- Holds a pressure-sensitive rubber edge round the rear and flanks of a driverless truck, so that the edge is touched first.
- Datum: x = 0 at the body's front edge, y = 0 at its centre, z = 0 on the floor.
- Body outline: flanks at y = ±450, straight to x = 351. Then come corners of 75 mm radius, 10 mm of straight, and a rear arc of 1,400 mm radius that reaches x = 480.
- Body wall: 8 mm steel, with M6 threads at z = 65: on each flank at x = 45 and 225, on the rear at y = ±100 and ±300.
- The edge is 25 mm deep and 34 high, and is glued on. Its lead enters the body at y = -200.
- A scanner juts 37 mm out of the rear at y = 0, above z = 100.
- It goes on from the rear, over the finished body.
- Indoor use, with knocks at creep speed. 300 a year.

Glued straight to the body, a 25 mm edge would end behind the scanner's 37 mm. The carrier is therefore 25 mm deep, which brings the edge's face to 50 mm. It is 30 mm high, from z = 50 to 80, and passes below the scanner.

One bar bent to the body's outline needs no joints. At the corners its inside radius is 75 mm, so the outer fibre stretches by 12.5 / 87.5 = 14%. That is more than 6061 usually bears in the T6 temper, so I use T4. In steel the bar would weigh about 10 kg instead of 3.5.

Eight countersunk holes keep the screw heads below the edge's glued face, and an 8 mm hole passes its lead. Until it is screwed down, each open leg springs by an estimated 1.5 mm under 33 N at its tip. That takes up the bender's scatter and lets the carrier slip over the body by hand. Powder coating finishes it.

The part in build123d (millimetres):

```python
"""Bumper carrier. Here the body's front edge is at x = 245; y and z are the brief's."""

import math
from build123d import *

BODY_X, BODY_Y, REAR_X, REAR_R, CORNER_R, CORNER_FLAT = 245, 450, 725, 1400, 75, 10
CARRIER_W = 25
CARRIER_Z = (50, 80)
RAIL_Z = 150
REAR_ANGLE = math.degrees(math.asin((BODY_Y - CORNER_R) / math.hypot(REAR_R - CORNER_R, CORNER_FLAT)) - math.atan2(CORNER_FLAT, REAR_R - CORNER_R))
CORNER_X = REAR_X - REAR_R + (REAR_R - CORNER_R) * math.cos(math.radians(REAR_ANGLE)) - CORNER_FLAT * math.sin(math.radians(REAR_ANGLE))
X, Y, Z = Vector(1, 0, 0), Vector(0, 1, 0), Vector(0, 0, 1)
CUT, SIDES = Mode.SUBTRACT, (-1, 1)


def aim(point, way, across=None):
    """A place at point whose z axis looks along way."""
    return Location(Plane(origin=point, z_dir=way, x_dir=across))


def track(start, heading, steps, left=0):
    """Edges of a line of straights (a length) and arcs (angle, radius), shifted to its left."""
    way = X.rotate(Axis.Z, heading)
    at, edges = Vector(*start) + Z.cross(way) * left, []
    for step in steps:
        if isinstance(step, tuple):
            centre = at + Z.cross(way) * (math.copysign(step[1], step[0]) - left)
            edges.append(Edge.make_three_point_arc(*[centre + (at - centre).rotate(Axis.Z, step[0] * k / 2) for k in range(3)]))
            way = way.rotate(Axis.Z, step[0])
        else:
            edges.append(Edge.make_line(at, at + way * step))
        at = edges[-1] @ 1
    return edges


def strip(path, t, left=0):
    """Section of a bent sheet of thickness t that lies on the left of a track."""
    a, b = track(*path, left), track(*path, left + t)
    return Face(Wire([*a, Edge.make_line(a[-1] @ 1, b[-1] @ 1), *b, Edge.make_line(b[0] @ 0, a[0] @ 0)]))


def bent(path, t, w0, w1, plane=Plane.XY, left=0):
    extrude(plane.offset(w0) * strip(path, t, left), amount=w1 - w0, dir=plane.z_dir)


def turned(outside, inside=None, place=Location(), mode=Mode.ADD):
    """Revolves the section between two turned lines about the z axis of place."""
    inside = inside or [(0, outside[0][1]), (0, outside[-1][1])]
    line = [*outside, *reversed(inside)]
    line = [p for k, p in enumerate(line) if p[0] or line[k - 1][0] or line[(k + 1) % len(line)][0]]
    while line[-1][0] == 0 and line[0][0] == 0 and line[-2][0] == 0:
        line.pop()
    section = Face(Wire.make_polygon([(d / 2, 0, z) for d, z in line]))
    revolve(place * section, Axis(place.position, Plane(place).z_dir), mode=mode)


def drilled(at, along, d, deep, **more):
    return dict(at=tuple(at), along=tuple(along), d=d, depth=deep, **more)


def cut_holes(holes):
    """Drilled, reamed, tapped and countersunk holes, each with its drill point."""
    for h in holes:
        line = [(h.get("ream", h["d"]), -1), (h.get("ream", h["d"]), h["depth"]), (0, h["depth"] + 0.3 * h["d"])]
        if "tap" in h:
            line[:1] = [(h["tap"], -1), (h["tap"], h["tap_depth"]), (h["d"], h["tap_depth"])]
        if "countersink" in h:
            line[:1] = [(h["countersink"], -1), (h["countersink"], 0), (h["d"], (h["countersink"] - h["d"]) / 2)]
        turned(line, [(0, -1)], aim(h["at"], h["along"]), mode=CUT)


def body_path(x0):
    """The outside of the body in plan, from x0 on the near side round the rear to x0 on the far side."""
    half = [CORNER_X - x0, (90 - REAR_ANGLE, CORNER_R), CORNER_FLAT]
    return (x0, -BODY_Y), 0, [*half, (2 * REAR_ANGLE, REAR_R), *reversed(half)]


def on_rear(y, z, out=0):
    """The point at y on the rear arc, moved out, and the way that it faces."""
    way = Vector(math.sqrt(REAR_R**2 - y**2), y).normalized()
    return Vector(REAR_X - REAR_R, 0, z) + way * (REAR_R + out), way


CARRIER_MID = sum(CARRIER_Z) / 2
CARRIER_SIDE_X, CARRIER_REAR_Y, EDGE_WAY_Y = (290, 470), (-300, -100, 100, 300), -200
CARRIER_SCREWS = [(Vector(x, s * BODY_Y, CARRIER_MID), s * Y) for s in SIDES for x in CARRIER_SIDE_X] + [on_rear(y, CARRIER_MID) for y in CARRIER_REAR_Y]
EDGE_WAYS = [on_rear(EDGE_WAY_Y, CARRIER_MID), on_rear(EDGE_WAY_Y, RAIL_Z), on_rear(-EDGE_WAY_Y, RAIL_Z)]
CARRIER_HOLES = [drilled(p + way * CARRIER_W, -way, 7, CARRIER_W + 1, countersink=14) for p, way in CARRIER_SCREWS]
CARRIER_HOLES += [drilled(p + way * CARRIER_W, -way, 8, CARRIER_W + 1) for p, way in EDGE_WAYS[:1]]

with BuildPart() as carrier:
    bent(body_path(BODY_X), CARRIER_W, *CARRIER_Z, left=-CARRIER_W)
    cut_holes(CARRIER_HOLES)

result = carrier.part
```
